In a swivelling vacuum cup the whole load hangs from a polished stainless ball, 15.95 mm across, and this ring is the seat it pulls up into. Heights are from the ball's centre. A steel flange holds the ring in a recess 18.9 mm across, with its floor at +4.5 mm and a 14 mm throat above. The flange's face meets a disc at +1 mm, and the ring must centre the two, since the disc has an 18.9 mm pocket as well. In that pocket, on a floor at -2.8 mm, lies an O-ring of 2 mm cord that needs a roof over it. The ball swings 22 degrees, and its surface is cut away within 38 degrees of the stem's axis. Rated load is 118 N, test load 1,000 N, with light grease. Make 2,000 a year.

Stainless on stainless would gall, so the seat is acetal, which slides well and turns cleanly from bar.

At full swing the cut-away part of the ball reaches 38 + 22 = 60 degrees from the cup's axis. The seat starts at about 63 degrees, after a 1 mm blend at its 14 mm throat, so no part of the band ever faces the cut-away. That band has 42 mm² of projected area: on average 2.8 MPa at the rated load and 24 MPa in the test, against a yield of roughly 65 MPa. The ball is 0.05 mm smaller than the seat, so in a new ring it bears first at the throat end of the band, and the pressure there is above the average until the acetal beds in.

The ring is 5 mm high. Of that, 3.5 mm sits in the flange and 1.5 mm stands out as the pilot in the disc, 18.85 mm across. Its underside, at -0.5 mm, leaves 2.3 mm for the 2 mm O-ring. The seat is 16 mm across, 0.05 mm over the ball. Outside and seat are cut in one chucking, and the height is held to ±0.02 mm because it sets the joint's play.

The model, in build123d:

```python
"""Seat ring. The ball's upper seat, which carries the load; its underside shuts the seal's groove. Origin: the ball's centre."""

from math import sqrt
from build123d import *

EDGE = 0.3  # broken edges and small lead-ins
LEAD = 0.5  # lead-ins
SLIP = 0.05  # play of a pilot, off the shaft
POCKET_D = 18.9  # its wall squeezes the ball seal by a sixth
RECESS_DEPTH = 3.5  # for the seat ring, as wide as the disc's pocket
THROAT_D = 14  # the steel backs the whole ring, and would catch the ball without it
SEAT_D = 16
SEAT_R = 1  # blends the seat into the throat, so that no edge bears on the ball
BALL_SUNK = 1  # centre below the disc's top
RING_H = 5  # what stands out of the flange is its pilot in the disc
RING_TOP = BALL_SUNK + RECESS_DEPTH
PILOT_D = POCKET_D - SLIP


def on_sphere(d, r):
    """The height over the centre at which a sphere of diameter d has the radius r."""
    return sqrt(d * d / 4 - r * r)


under = RING_TOP - RING_H
equator, throat = (SEAT_D / 2, 0), (THROAT_D / 2, on_sphere(SEAT_D, THROAT_D / 2))
with BuildPart() as ring:
    with BuildSketch(Plane.XZ) as section:
        with BuildLine():
            Polyline(equator, (SEAT_D / 2, under), (PILOT_D / 2 - EDGE, under), (PILOT_D / 2, under + EDGE), (PILOT_D / 2, RING_TOP - LEAD),
                     (PILOT_D / 2 - LEAD, RING_TOP), (THROAT_D / 2, RING_TOP), throat)
            RadiusArc(throat, equator, SEAT_D / 2)
        make_face()
        fillet(section.vertices().sort_by_distance(throat)[0], SEAT_R)
    revolve(axis=Axis.Z)

result = ring.part
```
